Ropes that slide rearward over an underwater robot's deck snag on a hose lug that stands up through it. Design a fairing ahead of the lug that lifts them over. The lug comes through a slot 110 mm wide. Its upper end is round, with a radius of 50 mm about a point 25 mm above the deck and 105 mm behind the slot's front edge. The lug's own front edge leaves the deck 34 mm behind that of the slot, and leans back at 61° to the deck until it runs into the round, 49 mm up. The deck is flat 3 mm aluminium sheet. Two 4.8 × 16 tapping screws come up through it, 25 mm either side of the middle and 35 mm ahead of the slot. Only two fairings a year are wanted, for fresh water.

A rope can snag anywhere on the lug's steep front edge, which goes on to 49 mm, so the fairing must lift it to the lug's top, 75 mm above the deck. It is that high at the upper edge of its rear end.

From there it runs out forward over 276 mm to 125 mm wide and 4 mm high, a slope of about 14° that a rope climbs easily. The sides slope too, so a rope that comes at an angle also rides up. The rear is 250 mm wide, which keeps the sides at about 41°. At 120 mm, a little more than the slot, they would stand at about 60°.

If the fairing stopped 5 mm ahead of the slot, a taut rope would drop off its rear end to the deck, 39 mm ahead of the lug, and meet the lug at its foot, where it can still snag. So the foot runs on 34 mm further back, over the slot, and the rear end leans at 61° like the lug's edge and stays 5 mm ahead of it. The rope then comes down on the round at least 61 mm up, where the slope is 43° or less.

Every section differs, which would mean slow milling or a mould. For two pieces a year it is printed in PA12, tough enough for rubbing ropes. Two blind holes, 3.7 mm wide and 16 mm deep, take the tapping screws from below, and the top stays closed.

The part in CadQuery (millimetres):

```python
"""Ridge. A fairing that leads ropes over the hose lug; it runs out forward, along y. y = 0 is 5 mm ahead of the slot, and the rear end stands over the slot."""

import math

import cadquery as cq

RIDGE = (250, 200, 75)
RIDGE_REAR = (34, 42)  # how far back its foot runs, and its top beyond that: it leans like the lug's front edge, 5 mm ahead of it
RIDGE_SCREWS = (-25, 25)

RIDGE_POINTS = [(x, 30) for x in RIDGE_SCREWS]


def profile(w, h):
    return [(-w / 2, 0), (w / 2, 0), (w / 2, 2), (w / 5, h), (-w / 5, h), (-w / 2, 2)]


width, length, height = RIDGE
foot, lean = RIDGE_REAR
rise = math.hypot(lean, height)  # up the rear end, from foot to top
rear = cq.Plane(origin=(0, -foot, 0), xDir=(1, 0, 0), normal=(0, -height, -lean))

ridge = (
    cq.Workplane(rear)
    .polyline(profile(width, rise))
    .close()
    .copyWorkplane(cq.Workplane("XZ", origin=(0, length, 0)))
    .polyline(profile(width / 2, 4))
    .close()
    .loft()
)

# Flat-bottomed screw holes, up from the underside
screws = cq.Workplane("XY").pushPoints(RIDGE_POINTS).circle(3.7 / 2).extrude(16)

result = ridge.cut(screws)
```
